In the suction valve of a dosing pump, a 5 mm glass ball must rise to let liquid through and drop back onto its seat by its own weight; this part guides the ball and ends its lift. Zero is the seat's upper face: the resting ball's centre is at -0.2 mm in a cone of 30° to the axis, the chamber round the part is 8.0 mm across at the seat and 8.4 mm at its open end at +6 mm, and there a sealing washer of 7 mm bore closes it. The open area should nowhere fall below that of the 3.5 mm passage under the seat, the ball can push with at most 2 N, the liquids are water and ethanol at 15 to 40 °C, and the yearly need is 10,000.

Three arms, 1.3 mm wide, meet on the axis. They are 8 mm across and 6 mm high, so the part fills the chamber from seat to washer. The washer's 7 mm bore overlaps the arms by 0.5 mm and traps them without any fastening.

A pocket from below, 5.6 mm wide at its mouth and 5.4 mm at its roof, guides the ball with 0.2 to 0.3 mm of play a side. Its roof stands at 3.8 mm, and the resting ball's top is at 2.3 mm, so the lift is 1.5 mm. That opens about 12 mm² at the cone, against 9.6 mm² in the passage. A lift of 1 mm would open only 7.5 mm².

Past the ball, between the arms and through the washer at least 25 mm² stays free. Above the pocket the arms are 2.2 mm thick, ample for 2 N.

ETFE stands both liquids and, unlike PTFE, can be injection moulded. A pin gate feeds the top where the arms meet.

The part in build123d (millimetres):

```python
"""Ball retainer. Three arms that guide the inlet ball and end its lift"""

from math import radians, sin, tan
from build123d import *

UP = (Align.CENTER, Align.CENTER, Align.MIN)
SEAT_D = 8
SEAT_MOUTH = 3
SEAT_ANGLE = 30
BALL_D, BALL_LIFT, CAGE_H = 5, 1.5, 6
BALL_SUNK = SEAT_MOUTH / tan(radians(SEAT_ANGLE)) - BALL_D / 2 / sin(radians(SEAT_ANGLE))

with BuildPart() as star:
    with BuildSketch():
        with PolarLocations(SEAT_D / 4, 3):
            Rectangle(SEAT_D / 2, 1.3)
        Circle(SEAT_D / 2, mode=Mode.INTERSECT)
    extrude(amount=CAGE_H)
    Cone(BALL_D / 2 + 0.3, BALL_D / 2 + 0.2, BALL_D / 2 - BALL_SUNK + BALL_LIFT, align=UP, mode=Mode.SUBTRACT)

result = star.part
```
